- Holds the upper end of a fixed gear pin in a moulded plastic cover, so that the gears keep their centres.
- Pin: hardened steel, 1.6 mm, entering from below as the cover is lowered, unseen by the assembler.
- Seat: a blind moulded hole, 3.5 mm across and 1.3 mm deep, open at the bottom, on the pin's axis, with a cone 0.2 mm wide and 0.2 mm deep at its mouth. In one of the two places the pin runs on 0.25 mm past the bush's room, into a clearance hole. The cover is glass-filled PBT.
- A steel gear turns on the pin just below, with its end 0.15 mm or more under the mouth of the seat. It must not rub on the plastic.
- Sideways load from the pin at stall: up to about 200 N. The pin doesn't turn.
- Sideways play of the pin shows up as play at the product's output, so keep it to a few hundredths of a millimetre.
- Two in each product, 200,000 a year.

Resting directly in the plastic, the pin would press with 200 N / (1.6 × 1.4) = 89 MPa, and could work the hole oval. A brass ring spreads the load over its 3.5 mm outside. The cone at the seat's mouth and the ring's own chamfer leave 0.9 mm of its length to bear, so the plastic sees 200 N / (3.5 × 0.9) = 63 MPa, some 30% less.

It is turned from free-cutting bar. The outside is knurled to 3.54 mm, 0.04 over the hole, so it bites into the plastic and stays put. A 0.2 mm chamfer on the upper edge lets it start in the hole.

The bore is broached to 1.61 mm. That 0.01 mm of play lets the cover go on by hand and hardly moves the gear centres. Since the pin arrives blind, a cone 0.3 mm wider all round opens the lower end and guides it in. At 1.4 mm long the bush stands 0.1 mm out of its seat, so the gear below meets brass and not plastic.

The part in CadQuery (millimetres):

```python
"""Pin bush."""

import cadquery as cq

LEAD_IN = 0.3
PIN_D = 1.6
BUSH_D, BUSH_L, BUSH_BORE, BUSH_EDGE, BUSH_PRESS = 3.5, 1.4, PIN_D + 0.01, 0.2, 0.04

outside = BUSH_D
length = BUSH_L
bore = BUSH_BORE

bush = (
    cq.Workplane("XY")
    .circle((outside + BUSH_PRESS) / 2)
    .extrude(length)
    .faces(">Z")
    .edges()
    .chamfer(BUSH_EDGE)
    .faces(">Z")
    .workplane()
    .hole(bore)
    .faces("<Z")
    .edges(cq.selectors.RadiusNthSelector(0))
    .chamfer(LEAD_IN)
)

result = bush
```
